Design the 10 litre spray tank that hangs under a drone. Heights count from the sump's seat, radii from the tank's upright axis.

- Hangs on four M5 bolts at radius 175, 90 degrees apart. Each has an 8 mm sleeve and clamps from height 110 to 132.5.
- Sump: 48 mm across, 29.9 mm spigot, on the axis below.
- Filler ring: 54 mm across, 45.9 mm spigot. Its seat is centred at radius 227, height 152, midway between two bolts, facing 40 degrees above level.
- Roof, 90 degrees anticlockwise from the filler: a 20 mm hole at radius 72 for a float with a 138 mm stem, and a 12 mm vent hole at radius 132.

The frame is at height 161. Screw ends under it, out to radius 140, reach down to height 158. Two sensor brackets, 32 mm wide, hang under it, one opposite the filler and one on the roof holes' bearing. Their screw heads, at radius 156, reach down to height 157.3, and their webs stand at radius 164 down to height 136. Folded legs need everything beyond radius 175 at the bolts' bearings, or 196 at the bolts themselves. Landing puts 80 N on each bolt. Pesticide inside, sun outside. 200 a year; no injection moulds.

A low, wide bowl uses the room best. At 324 mm across it has about 794 cm² inside, so 10 litres stand some 126 mm deep on average. The roof is at height 156, which leaves 5 mm under the frame, but only 2 mm under the screw ends and 1.3 mm under the brackets' screw heads. The tank's side clears the brackets' webs by 2 mm. The floor is dished, so the last liquid runs to the sump.

Rotational moulding in HDPE gives a closed hollow body with neck and lugs in one piece, from a simple two-part mould. HDPE stands up to pesticides and can be welded to the fittings. Plain HDPE turns brittle in the sun, so it must be a UV-stabilised grade. The wall is 3 mm.

The process can't hold close hole positions, and the plastic shrinks and grows. So the lugs have radial slots of 12 × 9.6 mm, which let an 8 mm sleeve shift 2 mm either way. They are 22 mm high, half a millimetre less than the clamped length, so they can slide.

Most edges are well rounded so that powder flows into them. The neck's outer rim and the slots' mouths are drawn sharp; before the mould is made, the rim needs a radius of 1.5 mm and the mouths 1 mm. A ring-shaped groove 4 mm deep stiffens the flat roof. The four round openings are drilled afterwards.

CAD program (CadQuery, mm):

```python
"""Tank. Origin on its upright axis, 10 under the sump's seat, so heights here are 10 more than the brief's. The bolts lie on the x and y axes."""

import math
import cadquery as cq

TAIL = 315
RIGHT = 45
TANK_D = 324
TANK_H = 166
TANK_WALL = 3
DISH_FOOT, DISH_RIM, DISH_R, TANK_KNEE, TANK_SHOULDER = 10, 50, 300, 20, 10
BEAD_AT, BEAD_R, BEAD_DEPTH = 102, 20, 4  # stiffens the roof
NECK_BLEND, LUG_BLEND = 5, 3
LUG_R, LUG_D, LUG_Z, LUG_H, LUG_EDGE = 175, 36, 120, 22, 6
LUG_SLOT_L = 12
LUG_SLOT_W = 9.6
NECK_RISE, NECK_ROOT, NECK_L, NECK_HOLE = 40, (160, 105), 88, 46
NECK_D = 54
SUMP_D = 48
SUMP_HOLE = 30
FLOAT_OUT = 72
FLOAT_HOLE = 20
VENT_OUT = 132
VENT_HOLE = 12


def sin(degrees):
    return math.sin(math.radians(degrees))


def cos(degrees):
    return math.cos(math.radians(degrees))


def turned(x, y, degrees):
    return x * cos(degrees) - y * sin(degrees), x * sin(degrees) + y * cos(degrees)


NECK_PLANE = cq.Plane(
    cq.Vector(*turned(NECK_ROOT[0], 0, TAIL), NECK_ROOT[1]),
    cq.Vector(*turned(0, 1, TAIL), 0),
    cq.Vector(*turned(cos(NECK_RISE), 0, TAIL), sin(NECK_RISE)),
)


def tank_body(wall=0):
    """The tank's outside, or with wall the room in it."""
    r, top = TANK_D / 2 - wall, TANK_H - wall
    throat, rim = (SUMP_D / 2, DISH_FOOT + wall), (r, DISH_RIM + 0.55 * wall)
    outline = (
        cq.Workplane("XY")
        .moveTo(*rim)
        .lineTo(r, top)
        .lineTo(0, top)
        .lineTo(0, throat[1])
        .lineTo(*throat)
        .radiusArc(rim, wall - DISH_R)
        .wire()
        .val()
    )
    bead_corners = cq.selectors.BoxSelector(
        (BEAD_AT - BEAD_R, top - 1, -1), (BEAD_AT + BEAD_R, top + 1, 1)
    )
    section = (
        cq.Sketch()
        .face(outline)
        .push([(BEAD_AT, TANK_H + BEAD_R - BEAD_DEPTH)])
        .circle(BEAD_R + wall, mode="s")
        .reset()
        .vertices(bead_corners)
        .fillet(TANK_SHOULDER - wall)
        .reset()
        .vertices(cq.selectors.NearestToPointSelector((*rim, 0)))
        .fillet(TANK_KNEE - wall)
        .reset()
        .vertices(cq.selectors.NearestToPointSelector((r, top, 0)))
        .fillet(TANK_SHOULDER - wall)
        .reset()
    )
    body = cq.Workplane("XZ").placeSketch(section).revolve(360, (0, 0, 0), (0, 1, 0))

    neck = (
        cq.Workplane(NECK_PLANE)
        .workplane(offset=NECK_L - wall)
        .circle(NECK_D / 2 - wall)
        .extrude(-NECK_L - NECK_D / 2)
    )
    body = body.union(neck).edges("not(%LINE or %CIRCLE)").fillet(NECK_BLEND + wall)

    lug = (
        cq.Workplane("XY", origin=(0, 0, LUG_Z + wall))
        .center(LUG_R - LUG_D / 2, 0)
        .slot2D(2 * LUG_D - 2 * wall, LUG_D - 2 * wall)
        .extrude(LUG_H - 2 * wall)
        .faces("|Z")
        .edges()
        .fillet(LUG_EDGE - wall)
    )
    for i in range(4):
        body = body.union(lug.rotate((0, 0, 0), (0, 0, 1), 90 * i))

    def at_lug_root(edge):
        """Whether the edge is where a lug meets the tank's side."""
        box = edge.BoundingBox()
        ends = edge.startPoint(), edge.endPoint()
        return (
            box.zmin > LUG_Z - 1
            and box.zmax < LUG_Z + LUG_H + 1
            and all(abs(math.hypot(p.x, p.y) - r) < 0.1 for p in ends)
        )

    body = body.edges().filter(at_lug_root).fillet(LUG_BLEND + wall)

    slots = (  # bolt slots, moulded through the lugs
        cq.Workplane("XY", origin=(0, 0, LUG_Z + LUG_H / 2))
        .polarArray(LUG_R, 0, 360, 4)
        .slot2D(LUG_SLOT_L + 2 * wall, LUG_SLOT_W + 2 * wall)
        .extrude(LUG_H, both=True)
    )
    return body.cut(slots)


TANK_OPENINGS = [
    (cq.Workplane(NECK_PLANE).workplane(offset=NECK_L), NECK_HOLE),
    (cq.Workplane("XY", origin=(0, 0, DISH_FOOT + 2 * TANK_WALL)), SUMP_HOLE),
    (cq.Workplane("XY", origin=(*turned(FLOAT_OUT, 0, RIGHT), TANK_H)), FLOAT_HOLE),
    (cq.Workplane("XY", origin=(*turned(VENT_OUT, 0, RIGHT), TANK_H)), VENT_HOLE),
]

tank = tank_body().cut(tank_body(TANK_WALL))
for place, d in TANK_OPENINGS:
    tank = tank.cut(place.circle(d / 2).extrude(-2 * TANK_WALL))

result = tank
```
